This cover encloses the outer arm of a college robot: three motors, belts and wiring. 600 a year for four years.

Datum: elbow axis, z = 0 at the cover's lower edge. The tool shaft, Ø16, is at x = −175. The frame inside is 121 mm wide at its foot and rounds the tool shaft at 46 mm radius. It has M3 threads at (−146, ±47) and (−5, ±47), at z = 52.5, to be reached from above. The motors end at z = 134. A connection panel, 2.5 mm thick, lies with its top at z = 178.5, from x = −92 to the rear and up to 56 mm wide; its 30 mm leg runs down the back. A flexible Ø32 conduit for the wiring rises from the panel at x = −8, arches to the rear and stays on when the cover comes off. A tapped plate under it offers M2.5 threads at (−82, ±32.5) and (12, ±22).

The tool shaft's upper end, with a Ø35 collar on it, dips through the cover on every stroke, down to z = 109 and with up to 450 N. The top belt runs at z = 45, and fingers must not get to it. The cover must lift off upward and survive students.

Some 2400 covers over the contract justify a mould, and ABS is tough enough for students' knocks. The wall is 2.5 mm, but 2 mm at the mouth of the tube and in its ring. The roof is thus as thick as the panel, which lies flush in a window there.

The cover is 131 mm wide and 269 mm long, and follows the frame with 2.6 mm to spare at its foot and a little under 1 mm at its rim. All walls lean for the mould: the skirt by 4°, the hood above it by 2.5°. Inside, the corners along the step, flutes and roof have R1.25 or more.

The frame's screws lie far below the roof, so four flutes run down the hood to them. They widen from R6 to about R10 at the top, which gives a driver a straight way in. Four more screws tie the roof to the plate under the panel. A slot at the back, open below, lets the cover lift off past the panel's leg. The conduit has to leave the same way. With the 0.5 mm gap that the window has round the rest of the panel, the slot and the window's neck would be only 31 mm wide at the top and pinch it by 1 mm. Both are thus 33 mm wide there, which leaves the conduit 0.5 mm on either side.

A tube surrounds the tool shaft. The ring in it, Ø37, passes the collar with 1 mm to spare and leaves 10.5 mm beside the shaft. Low in the stroke the shaft's end lies under the ring, and the whole Ø37 is open. ISO 13857 asks for 120 mm behind a round opening of that size; the belt's upper edge is 122 mm below the ring's top.

The ring is no guard against the collar, which shears past it and would take a finger with it. The robot may thus run only behind a guard that stops it when opened. That guard is asked of the cell's designer: it has to enclose the arm's whole reach, and its switch has to stop the drives before a hand gets to the tube.

CAD program (CadQuery, mm):

```python
"""Arm cover."""

import math
import cadquery as cq

OUTER_LENGTH = 175
CLEAR = {2.5: 2.9, 3: 3.4, 4: 4.5, 5: 5.5, 6: 6.6, 8: 9}
COVER_H = 178.5
COVER_WALL = 2.5
NOSE_R, SIDE_R, CORNER_R, TAIL_R, TAIL_X, COVER_HALF = 51, 500, 95, 44, 2.5, 65.5
SKIRT_H, SKIRT_DRAFT, SKIRT_STEP, HOOD_DRAFT = 55, 4, 2.5, 2.5
BROW_X, BROW_ANGLE, BROW_R = -113, 34, 40
FACET_Z, FACET_ANGLE = 156, 12
SHOULDER_BLEND, NOSE_BLEND = 8, 5
COVER_ROOT_R = COVER_WALL / 2  # in the corners between its walls
FLUTE_XS, FLUTE_Y, FLUTE_R, FLUTE_TOP_R, FLUTE_LEAN = (-146, -5), 47, 6, 10, 2
FLUTE_BLEND, FLUTE_BLEND_SWEEP = 14, (10, 55)  # rounds the rear flutes' front edges into the hood
FLUTES = [(x, s * FLUTE_Y) for x in FLUTE_XS for s in (-1, 1)]
TUBE_R, TUBE_TOP, TUBE_WALL, TUBE_DRAFT, TUBE_BLEND = 22.5, 190.5, 2, 1.5, 3
GUARD_D, GUARD_Z, GUARD_DRAFT, GUARD_ROOT_R = 37, 172, 0.6, 0.5  # a ring in the tube that keeps fingers off the belts
WINDOW_GAP, SLOT_HALF, SLOT_DRAFT = 0.5, 16.5, 0.6  # slot and window's neck let the conduit through, which is 32 wide
TOP_SCREWS = [(x, s * y) for x, y in ((-82, 32.5), (12, 22)) for s in (-1, 1)]
BRACKET_REAR = 32
BRACKET_HALF = 15
BRACKET_CORNER_R = 5
USER_OUTLINE = [(-92, 28), (-25, 28), (-1, 24), (12, BRACKET_HALF)]


def tan(degrees):
    return math.tan(math.radians(degrees))


def polar(r, degrees, about=(0, 0)):
    return about[0] + r * math.cos(math.radians(degrees)), about[1] + r * math.sin(math.radians(degrees))


def ring(pcd, angles, about=(0, 0)):
    """Places on a bolt circle."""
    return [polar(pcd / 2, a, about) for a in angles]


def mirrored(points):
    """An outline from its +y half."""
    return [(x, -y) for x, y in points] + points[::-1]


QUILL = (-OUTER_LENGTH, 0)


def arcs(points, z):
    """A flat outline from a closed chain of three-point arcs; a middle point of None gives a line."""
    outline = cq.Workplane("XY", origin=(0, 0, z)).moveTo(*points[0])
    for i in range(0, len(points), 2):
        m, b = points[i + 1], points[(i + 2) % len(points)]
        outline = outline.lineTo(*b) if m is None else outline.threePointArc(m, b)
    return outline.wire().val()


def loft(outlines, ruled=True):
    """A solid through outlines at several heights."""
    return cq.Workplane(obj=cq.Solid.makeLoft(outlines, ruled))


def creases(body, angle):
    """The edges at which two faces meet at more than this angle."""
    part = body.val()

    def bend(edge):
        ways = [f.normalAt(edge.positionAt(0.5)) for f in edge.ancestors(part, "Face").Faces()]
        return math.degrees(ways[0].getAngle(ways[-1]))

    return body.edges().filter(lambda e: bend(e) > angle)


def cover_plan(inset, z):
    """The outer arm from above: tangent arcs at nose, side, corner and tail."""
    nose, tail = cq.Vector(*QUILL), cq.Vector(TAIL_X, 0)
    side = nose + cq.Vector(math.sqrt((SIDE_R - NOSE_R) ** 2 - (SIDE_R - COVER_HALF) ** 2), COVER_HALF - SIDE_R)
    span, near, far = side - tail, CORNER_R - TAIL_R, SIDE_R - CORNER_R
    swing = math.degrees(math.acos((near**2 + span.Length**2 - far**2) / (2 * near * span.Length)))
    corner = cq.Vector(*polar(near, math.degrees(math.atan2(span.y, span.x)) - swing, (TAIL_X, 0)))
    a, b, c = (nose - side).normalized(), (corner - side).normalized(), (tail - corner).normalized()
    half = [side + w.normalized() * (SIDE_R - inset) for w in (a, a + b, b)]
    half += [corner + w.normalized() * (CORNER_R - inset) for w in (b + c, c)]
    half = [(p.x, p.y) for p in half]
    return arcs([*half, (TAIL_X + TAIL_R - inset, 0), *[(x, -y) for x, y in half[::-1]], (inset - NOSE_R - OUTER_LENGTH, 0)], z)


def hood_inset(z):
    return SKIRT_H * tan(SKIRT_DRAFT) + SKIRT_STEP + (z - SKIRT_H) * tan(HOOD_DRAFT)


def facet(wall):
    """What the bevel along the hood's shoulders takes away, as far back as the rear flutes."""
    return (
        cq.Workplane("XY", origin=(FLUTE_XS[1] - OUTER_LENGTH, 0, FACET_Z - 5))
        .box(OUTER_LENGTH, 2 * COVER_HALF, COVER_H, centered=(False, True, False))
        .cut(loft([cover_plan(hood_inset(FACET_Z) + wall + (z - FACET_Z) * tan(FACET_ANGLE), z) for z in (FACET_Z - 10, COVER_H + 10)]))
    )


def flute(x, y, wall):
    """A groove down the hood to one of its screws."""
    side, out, blend, (start, end) = math.copysign(1, y), 2 * FLUTE_Y, FLUTE_BLEND - wall, FLUTE_BLEND_SWEEP

    def section(r, middle, z):
        front = [(x - r, out), None, (x - r, middle)]
        if x == FLUTE_XS[1]:
            edge = ring(2 * blend, (end, (start + end) / 2, start), polar(r + blend, 180 + start, (x, middle)))
            front = [polar(FLUTE_Y, 90 + end, edge[0]), None, *edge]
        return arcs([p and (p[0], side * p[1]) for p in (*front, (x, middle - r), (x + r, middle), None, (x + r, out), None)], z)

    return loft([section(FLUTE_R + wall, FLUTE_Y, SKIRT_H - wall), section(FLUTE_TOP_R + wall, FLUTE_Y - FLUTE_LEAN, COVER_H + 5)])


def step_root():
    """The round between the inside of the skirt and its step, as (inset, z)."""
    z, turn = SKIRT_H - COVER_WALL - COVER_ROOT_R, 90 - SKIRT_DRAFT
    inset = COVER_WALL + z * tan(SKIRT_DRAFT) + COVER_ROOT_R / math.cos(math.radians(SKIRT_DRAFT))
    return ring(2 * COVER_ROOT_R, [90 + turn * i / 4 for i in range(4, -1, -1)], (inset, z))


def cover_body(wall):
    """The cover's outside, or with its wall the room in it, whose corners are rounded."""
    low, top, far = SKIRT_H - wall, COVER_H - wall, OUTER_LENGTH + NOSE_R + 10
    brow = BROW_X + wall * tan(BROW_ANGLE / 2)
    side = (
        cq.Workplane("XZ")
        .polyline([(-far, 0), (far, 0), (far, top), (brow, top), (-far, top - (far + brow) * tan(BROW_ANGLE))])
        .close()
        .extrude(far, both=True)
        .edges("|Y")
        .edges(cq.selectors.NearestToPointSelector((brow, 0, top)))
        .fillet(BROW_R - wall)
    )
    body = loft([cover_plan(hood_inset(z) + wall, z) for z in (low, COVER_H + 5)]).intersect(side).cut(facet(wall))
    for x, y in FLUTES:
        body = body.cut(flute(x, y, wall))
    for x0, x1, r in ((*FLUTE_XS, SHOULDER_BLEND), (-far, FLUTE_XS[0], NOSE_BLEND)):
        roof = [e for f in body.faces().vals() if f.normalAt().normalized().z > 0.8 and f.Area() > 500 for e in f.Edges()]
        brim = [e for e in roof if sum(e.isSame(o) for o in roof) == 1 and x0 < e.positionAt(0.5).x < x1]
        brim = [e for e in brim if min(math.dist(e.positionAt(0.5).toTuple()[:2], f) for f in FLUTES) > FLUTE_TOP_R + wall + 4]
        body = body.newObject(brim).fillet(r - wall)
    if wall:
        body = creases(body, FACET_ANGLE).filter(lambda e: e.Center().z > SKIRT_H).fillet(COVER_ROOT_R)

    foot, end = SKIRT_H + 20, GUARD_Z - TUBE_WALL if wall else TUBE_TOP
    radii = [TUBE_R - wall + (TUBE_TOP - z) * tan(TUBE_DRAFT) for z in (foot, end)]
    reach = TUBE_R + 4
    body = (
        body.union(cq.Workplane(obj=cq.Solid.makeCone(*radii, end - foot, cq.Vector(*QUILL, foot))))
        .edges(
            cq.selectors.BoxSelector(
                (QUILL[0] - reach, -reach, foot), (QUILL[0] + reach, reach, end - 5), boundingbox=True
            )
        )
        .fillet(TUBE_BLEND + wall)
    )
    if wall:
        body = body.faces(cq.selectors.NearestToPointSelector((*QUILL, end))).edges().fillet(GUARD_ROOT_R)
        body = body.union(loft([cover_plan(inset, z) for inset, z in step_root()], ruled=False))
    return body.union(loft([cover_plan(z * tan(SKIRT_DRAFT) + wall, z) for z in (0, step_root()[0][1] if wall else low)]))


def user_outline(gap, rear):
    """The user panel from above, as far back as rear, with a neck that lets the conduit through."""
    points = [(x - gap * (i == 0), max(y + gap, SLOT_HALF)) for i, (x, y) in enumerate(USER_OUTLINE)]
    return mirrored(points + [(rear, SLOT_HALF)])


def cover_openings():
    """What is left out of the cover's wall: the panel's window, the bracket's slot, the way for the quill and the screw holes."""
    top, low = SLOT_HALF, SLOT_HALF + COVER_H * tan(SLOT_DRAFT)
    window = (
        cq.Workplane("XY", origin=(0, 0, COVER_H - COVER_WALL - 1))
        .polyline(user_outline(WINDOW_GAP, BRACKET_REAR - 8))
        .close()
        .extrude(COVER_WALL + 2)
        .edges("|Z and (not >X)")
        .fillet(BRACKET_CORNER_R)
    )
    slot = (
        cq.Workplane("YZ", origin=(BRACKET_REAR - 10, 0, 0))
        .polyline([(-low, -1), (low, -1), (top, COVER_H - COVER_WALL - 1), (top, COVER_H + 1), (-top, COVER_H + 1), (-top, COVER_H - COVER_WALL - 1)])
        .close()
        .extrude(TAIL_R)
    )
    openings = window.union(slot)
    for places, d, z in (([QUILL], GUARD_D, GUARD_Z), (FLUTES, CLEAR[3], SKIRT_H), (TOP_SCREWS, CLEAR[2.5], COVER_H)):
        openings = openings.union(
            cq.Workplane("XY", origin=(0, 0, z + 1)).pushPoints(places).circle(d / 2).extrude(-(COVER_WALL + 2))
        )
    return openings


def cover_outside():
    """The cover as a solid, with the mouth of its tube open down to the guard ring."""
    depth = TUBE_TOP - GUARD_Z
    mouth = cq.Solid.makeCone(
        TUBE_R - TUBE_WALL - depth * tan(GUARD_DRAFT), TUBE_R - TUBE_WALL, depth, cq.Vector(*QUILL, GUARD_Z)
    )
    return (
        cover_body(0)
        .cut(cq.Workplane(obj=mouth))
        .faces(cq.selectors.NearestToPointSelector((*QUILL, GUARD_Z)))
        .edges()
        .fillet(GUARD_ROOT_R)
    )


result = cover_outside().cut(cover_body(COVER_WALL)).cut(cover_openings())
```
